- Dry pressure housing for the electronics of a towed vehicle, at up to 200 m (2 MPa outside).
- Closed by a cap at each end; the caps' shoulders are 229 apart. From its shoulder each cap has a 101.9 step, 8 long, then a 99.93 spigot with two O-rings of 3.53 section in grooves 94.4 across. The first groove starts 11.5 from the shoulder.
- Four M4 radial screws hold each cap, 5 mm from the end, at 45° to the vertical.
- Two plastic clamp rings carry it: 20 wide, bored 110.1, with a flat 53.55 below the axis. They cover 13 to 33 mm from either end.
- The housing must not slide or turn in them; cables leave at set angles.
- O-rings must survive repeated opening on board.
- Sea water, next to stainless steel. Zinc anodes on the caps protect the tube too: under one of each cap's four screws a toothed washer, 8 across, bonds tube and cap.
- 24 a year.

The caps fix the bore at 100 and the rings the outside at 110, so the wall is 5 mm. At 2 MPa the hoop stress is 2 × 55 / 5 = 22 MPa, and a long tube like this would buckle only near 17 MPa, so 6061 is ample. It is turned, then hard-anodised against the sea. Where that skin gets scratched, only the anodes keep the tube from pitting, and the skin insulates. So at each end the seat of one screw, 8 across, is masked from the anodising, and the toothed washer goes there.

Between the clamp rings the outside steps up to 113. Those shoulders stop it sliding. A milled flat at each end, 53.5 from the axis, stops it turning; it leaves 3.5 mm of wall over the bore, and 2.5 at the mouth, where the cap's step backs it.

The screw holes would cut the O-rings as they pass. So each mouth is opened to 102 for 8 mm. The rings stand about 101.5 across in their grooves and go by untouched. A 20° ramp then squeezes them into the bore and ends at 10.7, just before the first groove. There they are pressed from 3.53 to 2.8, about 20 %.

Both ends are alike, so it can't be fitted the wrong way round.

The model, in CadQuery:

```python
"""Housing tube. z runs along it from one end, and y is up.
SADDLE_YS, the middles of the clamp rings, and TUBE_FROM, the tube's aft end, are measured from the vehicle's tail."""

from math import cos, radians, sin, tan
import cadquery as cq

SADDLE_YS = (339, 522)
TUBE_FROM = 316
TUBE_L = 229
TUBE_D = 110
TUBE_BORE = 100
FLANGE_T = 10
LOCK_SCREW_Z = 5
MOUTH_D, MOUTH_L, MOUTH_RAMP = 102, 8, 20  # the O-rings pass the screw holes free, and are squeezed on the ramp behind them
BELT_D = 113
TUBE_FLAT = 53.5
SADDLE_T = 20
CLEAR = {3: 3.4, 4: 4.5, 5: 5.5, 6: 6.6, 8: 9}
LEAD_IN = 0.4


def polar(r, angle):
    return r * cos(radians(angle)), r * sin(radians(angle))


LOCK_ANGLES = (45, 135, 225, 315)
BELT_FROM = SADDLE_YS[0] + SADDLE_T / 2 - TUBE_FROM
MOUTH = [(MOUTH_D + 1, 0), (MOUTH_D, 0.5), (MOUTH_D, MOUTH_L), (TUBE_BORE, MOUTH_L + (MOUTH_D - TUBE_BORE) / 2 / tan(radians(MOUTH_RAMP)))]

# points (diameter, z) of one half, from the end inwards
OUTSIDE = [
    (TUBE_D - 2 * LEAD_IN, 0),
    (TUBE_D, LEAD_IN),
    (TUBE_D, BELT_FROM),
    (BELT_D - 2 * LEAD_IN, BELT_FROM),
    (BELT_D, BELT_FROM + LEAD_IN),
]


def both_ends(points):
    return points + [(d, TUBE_L - z) for d, z in points[::-1]]


profile = both_ends(OUTSIDE) + both_ends(MOUTH)[::-1]
tube = (
    cq.Workplane("XZ")
    .polyline([(d / 2, z) for d, z in profile])
    .close()
    .revolve(360, (0, 0, 0), (0, 1, 0))
)

for z in (0, TUBE_L - BELT_FROM):  # flats for the saddles
    tube = tube.cut(
        cq.Workplane("XY")
        .box(TUBE_D, FLANGE_T, BELT_FROM, centered=(True, False, False))
        .translate((0, -TUBE_FLAT - FLANGE_T, z))
    )

for z in (LOCK_SCREW_Z, TUBE_L - LOCK_SCREW_Z):
    for a in LOCK_ANGLES:
        plane = cq.Plane(origin=(0, 0, z), xDir=(0, 0, 1), normal=(*polar(1, a), 0))
        tube = tube.cut(cq.Workplane(plane).circle(CLEAR[4] / 2).extrude(TUBE_D / 2))

result = tube
```
